When power fails, a spring-driven pin must catch the motor of a robot's wrist joint by a wheel on its shaft, at any speed up to 3030 rpm. The wheel is clamped by friction and slips at 1 Nm: it sits loosely on a Ø18 shaft seat, between a bronze washer of Ø24 and a disc spring that bears on it at Ø35.5. The pin stands parallel to the shaft, 24 mm from its axis. Lowered, its Ø7.9 body ends 1 mm below the wheel, and only a Ø2.5 neck stands beside it. It rises 3.5 mm; if an arm holds it back, it needs 4 ms for the last 2.5 mm once that arm has passed. The shaft should turn as little as possible before it is caught. The wheel runs dry, and 6,000 a year are needed.

More arms catch sooner, but the pin needs 4 ms to rise between two of them. At 3030 rpm a turn lasts 19.8 ms. Three arms leave the pin about 93° free, or 5.1 ms; four would leave 63°, or 3.5 ms, and the pin would be struck before it is fully up. So there are three.

The arms reach a radius of 22.25 mm, which clears the pin's neck by 0.5 mm and overlaps its body by 2.2 mm. Their flanks slope at 35°. With radial flanks the pin would touch at the tip's corner; sloped, it meets the flat about 1 mm further in, which wears less.

The Ø37.5 hub gives the disc spring's edge 1 mm of margin. The Ø18.3 bore lets the wheel slip freely on its seat. The thickness is 2.5 mm, all that the pin's stroke covers after its first 1 mm.

The wheel is flat, so it is laser cut from C45, then hardened against the pin's blows and blackened.

CAD program (OpenSCAD, mm):

```openscad
// Small star wheel.

$fn = 192;

LEAD_IN = 0.5;
STAR = 2.5;
STAR_ARMS = 3;
STAR_TIP = 3;
STAR_FLANK = 35;
PIN_NECK_D = 2.5;

brake_spring_outside = 35.5;  // DIN 2093, series C
brake_spring_bore = 18.3;  // slips at 1 Nm
pin_r = 24;

brake_d = floor(brake_spring_bore);  // the seat that guides the disc springs, with the play of DIN 2093
star_r = pin_r - PIN_NECK_D / 2 - 0.5;

eps = 0.01;

// The arm's flanks slope, so that the pin meets a flat and not a corner.
module arm() {
    root = brake_spring_outside / 3;
    root_y = STAR_TIP / 2 + (star_r - root) * tan(STAR_FLANK);
    offset(r = LEAD_IN) offset(delta = -LEAD_IN)
        polygon([
            [root, -root_y],
            [star_r, -STAR_TIP / 2],
            [star_r, STAR_TIP / 2],
            [root, root_y]
        ]);
}

module star_outline() {
    hub_r = brake_spring_outside / 2 + 1;
    // rounds the inner corners between the arms and the hub
    offset(r = -2) offset(delta = 2) {
        circle(hub_r);
        for (k = [0 : STAR_ARMS - 1])
            rotate(180 / STAR_ARMS + k * 360 / STAR_ARMS)
                arm();
    }
}

// Held on the shaft by friction alone: when the pin catches an arm, it slips and brakes the motor.
module star_wheel() {
    difference() {
        linear_extrude(STAR) star_outline();
        translate([0, 0, -eps])
            cylinder(r = brake_d / 2 + 0.15, h = STAR + 2 * eps);
    }
}

star_wheel();
```
